- Guides one carbon brush straight onto the commutator of a 21,000 rpm motor. Each tool has two, so 8,000 are needed a year.
- Distances are from the motor axis. The commutator's surface is at 11 mm.
- Carbon: 9 x 6 mm in section with 0.6 mm corners, 12 mm long, pushed inward by a spring as it wears. It carries 5.7 A and runs hot.
- Seat: a nylon pocket, 10.24 x 7.24 mm with 1 mm corners, from a ledge at 13 mm to its mouth at 22.5 mm.
- Brush cap: closes the outer end, with its underside at 28.6 mm. Two ears, 3 mm wide, reach down outside the wide faces, 7.34 mm apart. Their barbs point 0.35 mm inward and lie between 22.95 and 24.15 mm.
- Carbon and steel dust are in the air.

The carbon must slide freely yet not rattle, and the nylon around it should not touch its hot flanks. A thin metal tube does both. It is cut from 0.6 mm brass and folded round a mandrel, which sets the 9.1 x 6.1 mm bore.

Outside it measures 10.3 x 7.3 mm, 0.06 mm more than the pocket each way, so it stays where it is pressed. Even if all of that squeeze reached the bore, the carbon would keep 0.04 mm of play. The folded seam is left 0.2 mm open, so the tube can close a little on the way in.

At 15.6 mm long, it reaches from the ledge to the cap and ends 2 mm short of the commutator. A window of 3.4 x 1.4 mm in each wide face takes a barb of the cap. The windows begin 22.8 mm from the axis, just clear of the pocket's mouth. The barbs enter only about half the wall, so they never touch the carbon.

CAD program (FreeCAD, mm):

```python
"""Brush holder. z = 0 is its inner end, 13 mm from the motor axis; z points outward."""

import FreeCAD as App
import Part
from FreeCAD import Vector

HOLDER = (9.1, 6.1)
HOLDER_T = 0.6
HOLDER_R = 0.5
HOLDER_L = 15.6
HOLDER_GAP = 0.2
CATCH_W, CATCH_H, CATCH_Z = 3.4, 1.4, 11.2  # windows in the holder for the brush cap's ears


def rounded_box(width, depth, height, radius):
    box = Part.makeBox(width, depth, height, Vector(-width / 2, -depth / 2, 0))
    upright = [e for e in box.Edges if e.BoundBox.ZLength > height / 2]
    return box.makeFillet(radius, upright)


holder = rounded_box(HOLDER[0] + 2 * HOLDER_T, HOLDER[1] + 2 * HOLDER_T, HOLDER_L, HOLDER_R + HOLDER_T)
holder = holder.cut(rounded_box(HOLDER[0], HOLDER[1], HOLDER_L, HOLDER_R))
holder = holder.cut(Part.makeBox(HOLDER_GAP, 10, HOLDER_L, Vector(-HOLDER_GAP / 2, 0, 0)))
holder = holder.cut(Part.makeBox(CATCH_W, 10, CATCH_H, Vector(-CATCH_W / 2, -5, CATCH_Z - CATCH_H)))

result = holder
Part.show(result)
```
